- A strap, 22 wide and 3 thick, runs out from under an outdoor instrument housing and turns up at a right angle to carry a shelf. This part stiffens the corner.
- Datum: the inner corner, where the strap's flat top face meets its upright inner face.
- Lower fixing: two M3 threads in the strap, 48 mm along the flat run, at ±5.5 from its middle.
- Upper fixing: two 3.4 mm holes, 69 mm up the upright run, at ±5.5. Their screws come from outside.
- Another plate lies on the flat run from 62.5 mm onward.
- Load: 50 N down the upright, plus wind and knocks on the shelf from any side.
- Rain and salt, with no upkeep.
- Two per product, 400 a year.

A diagonal across the corner turns it into a triangle, which holds its angle where a bare bend would flex. The load itself is small: if the diagonal carries all 50 N, it is pressed with 50/sin 48.5° = 67 N, about 1 MPa on a 22 × 3 mm section.

Thickness follows from the screws. The upper ones come from outside and need threads in this part, and 3 mm gives M3 six turns. The 22 mm width matches the strap, so the edges line up.

I cut it from 304 sheet by laser and bend it twice, with an inner radius of 3 mm. That needs no special tool. But bare 304 pits in salt, soonest in the gaps under the part's ends, and nobody will wash it: before it is made, the sheet must be changed to 316, which can stay bare.

Each end lies flat on the strap under its pair of screws. The lower end stops 59.5 mm from the corner, 3 mm short of the neighbouring plate. The lower holes are 3.4 mm clear, since the threads there are in the strap.

The model, in FreeCAD:

```python
"""Lower brace.

The origin is the middle of its lower end, 59.5 mm along the flat run from the brief's corner
and 1.5 mm above the strap's top face; x points away from the upright, z up.
In the constants below, that corner lies at x = -112.5, z = 28.
"""

import FreeCAD as App
import Part
from FreeCAD import Vector

CLEAR = {3: 3.4, 4: 4.5, 5: 5.5, 6: 6.6, 8: 9}  # ISO 273 medium
UNDERSIDE_Z = 31
STRAP_W = 22
STRAP_T = 3
STRAP_PITCH = 11
UPRIGHT_X = -114
LOW_Z = UNDERSIDE_Z - 1.5 * STRAP_T
LOWER_LINE = [(-53, LOW_Z + STRAP_T), (-76, LOW_Z + STRAP_T), (UPRIGHT_X + STRAP_T, 69), (UPRIGHT_X + STRAP_T, 104)]
KNEE_SCREW_X = -64.5
LOWER_SCREW_Z = 97
UP = Vector(0, 0, 1)
AFT = Vector(-1, 0, 0)


def beside(line, distance):
    """The corners of a line moved sideways, to the right of its run."""
    runs = [(b - a).normalize() for a, b in zip(line, line[1:])]
    normals = [Vector(run.z, 0, -run.x) for run in runs]
    normals = [normals[0]] + normals + [normals[-1]]
    return [p + (m + n) * (distance / (1 + m.dot(n))) for p, m, n in zip(line, normals, normals[1:])]


def round_corners(shape, corners, radius):
    """Fillet the edges across the strap whose middles are at the corners."""
    edges = [e for e in shape.Edges if any(e.CenterOfMass.distanceToPoint(p) < 0.001 for p in corners)]
    return shape.makeFillet(radius, edges)


def bent(line, thick, width):
    """A bent strap about its middle line, which turns to the right at each bend."""
    inside = beside(line, thick / 2)
    outside = beside(line, -thick / 2)
    points = inside + outside[::-1]
    section = Part.Face(Part.makePolygon(points + points[:1]))
    section.translate(Vector(0, -width / 2, 0))
    strap = section.extrude(Vector(0, width, 0))
    strap = round_corners(strap, inside[1:-1], thick)
    return round_corners(strap, outside[1:-1], 2 * thick)


def pair(x, z):
    """Two screws side by side across a strap."""
    return [Vector(x, s * STRAP_PITCH / 2, z) for s in (-1, 1)]


LOWER_HOLES = [(KNEE_SCREW_X, LOW_Z + STRAP_T, UP, CLEAR[3]), (UPRIGHT_X + STRAP_T, LOWER_SCREW_Z, AFT, 3)]
line = LOWER_LINE
holes = LOWER_HOLES

x0, z0 = line[0]
piece = bent([Vector(x - x0, 0, z - z0) for x, z in line], STRAP_T, STRAP_W)
for x, z, way, d in holes:
    for point in pair(x - x0, z - z0):
        piece = piece.cut(Part.makeCylinder(d / 2, 2 * STRAP_T, point - way * STRAP_T, way))

result = piece
Part.show(result)
```
